This part protects the silicone adhesive on a hand-applied sealing film until the moment of use. The film is 77 mm wide. From its centre, a fixed strip begins 61.0 mm away at each end, and a knife slit, taken as 0.05 mm wide, separates it from this part. Tear lines cross the film 58 mm either side of the centre, and their rule cuts through whatever lies on top: 31 cuts of 2.2 mm at a pitch of 2.5 mm, centred on the width. The user bends the 0.05 mm film away at one end, takes the edge that lifts and pulls with no more than 5 N. With only the last 8 mm still stuck, the part has turned back through about 190°, somewhat askew, down to a 10 mm inside radius, and mustn't crease or tear. Two million a year.

Between the two slits there is room for 122.0 − 2 × 0.05 = 121.9 mm, and the part fills it at the full 77 mm width, so only the knife cuts leave adhesive bare between the strips.

It is white polyester, 0.075 mm thick. That is 3.4 times as stiff as the 0.05 mm film, so its edge tends to stay straight when the film bends away. A fluorosilicone coat releases the silicone adhesive. Specified at 5 N/dm at most, it peels with 3.85 N or less.

The die cuts it flat, on the film. Peeling then curls it through seven bends, all but the first slanted, 190° in all. At the tightest, 10 mm inside, the strain is 0.0375/10.04 = 0.4%, so it springs back.

The tear lines cross it 2.95 mm from each end. Thirty bridges of 0.3 × 0.075 mm remain in each, good for about 100 N together at a cautious 150 MPa, so under an even pull the narrow end comes away with the rest. Loaded singly from a corner, a bridge bears only 3.4 N, so the hand should grip past the line.

The model, in CadQuery:

```python
"""Centre liner. Flats and bends in turn, from the end that still sticks. With no curl it is the flat liner as cut and sold.

X = 0 is the end that still sticks, 60.95 mm from the film's centre; Z = 0 is the adhesive face.
"""

from math import cos, radians, sin, tan
import cadquery as cq

LENGTH = 141
WIDTH = 77
LINER = 0.075  # white polyester, release coat underneath
CUT = 0.05  # a knife leaves a closed slit and no slug; this is the narrowest cut of the shop's dies
TAB = 9.5  # dry grip at each end
LINER_LENGTH = LENGTH - 2 * (TAB + CUT)
TEAR_SPAN = 116
TEAR_INSET = (LINER_LENGTH - TEAR_SPAN) / 2  # from each end of the centre liner
PERFORATIONS = 31  # cuts in each line; the outer two run out through the edges and start the tear
PERFORATION_PITCH = 2.5
BRIDGE = 0.3  # each bears 3.4 N at a cautious 150 MPa
CURL = [(8, 0, 29, 11), (19, -4, 12, 63), (37.5, 3, 10, 45), (49.5, 7, 11, 27),
        (61, 15, 10, 16), (69.5, 22, 27, 18), (86, 30, 50, 10)]
RULINGS = 8  # steps in each bend


def tear_line(flat, x):
    return (
        cq.Workplane(cq.Plane(flat * cq.Location((x, 0, 0))))
        .rarray(1, PERFORATION_PITCH, 1, PERFORATIONS)
        .rect(CUT, PERFORATION_PITCH - BRIDGE)
        .extrude(2 * LINER, both=True)
    )


def bend_length(slant, radius, angle):
    """What a slanted bend takes of the liner's length."""
    return radians(angle) * (radius + LINER / 2) / cos(radians(slant))


def line_across(x, slant, width=WIDTH):
    """The ends of a slanted line across the flat liner, front first."""
    return [(x + y * tan(radians(slant)), y) for y in (-width / 2, width / 2)]


def flat_piece(flat, start, end):
    """The flat liner between two lines across it."""
    return cq.Workplane(cq.Plane(flat)).polyline([*end, *reversed(start)]).close().extrude(LINER)


def section(ruling, slant):
    """The liner's section along a ruling of a bend."""
    middle = ruling * cq.Location((0, 0, LINER / 2), (0, 1, 0), 90)
    return cq.Workplane(cq.Plane(middle)).rect(LINER, WIDTH / cos(radians(slant))).val()


curl = CURL

flat, start = cq.Location((0, 0, 0)), line_across(0, 0)
liner = cq.Workplane("XY")
for x, slant, radius, angle in curl:
    # The flat before the bend
    liner = liner.union(flat_piece(flat, start, line_across(x, slant)))
    # The bend: the section turns about the slanted axis and drifts along it
    length, outer = bend_length(slant, radius, angle), radius + LINER
    axis = flat * cq.Location((x, 0, outer), (0, 0, 1), -slant)
    drift = length * sin(radians(slant))
    rulings = [
        axis
        * cq.Location((0, drift * k / RULINGS, 0), (0, 1, 0), -angle * k / RULINGS)
        * cq.Location((0, 0, -outer))
        for k in range(RULINGS + 1)
    ]
    liner = liner.union(cq.Workplane(obj=cq.Solid.makeLoft([section(ruling, slant) for ruling in rulings])))
    flat = rulings[-1] * cq.Location((0, 0, 0), (0, 0, 1), slant) * cq.Location((-x - length, 0, 0))
    start = line_across(x + length, slant)
# The free end
liner = liner.union(flat_piece(flat, start, line_across(LINER_LENGTH, 0)))
# A tear line near each end
liner = liner.cut(tear_line(cq.Location((0, 0, 0)), TEAR_INSET))
liner = liner.cut(tear_line(flat, TEAR_INSET + TEAR_SPAN))

result = liner
```
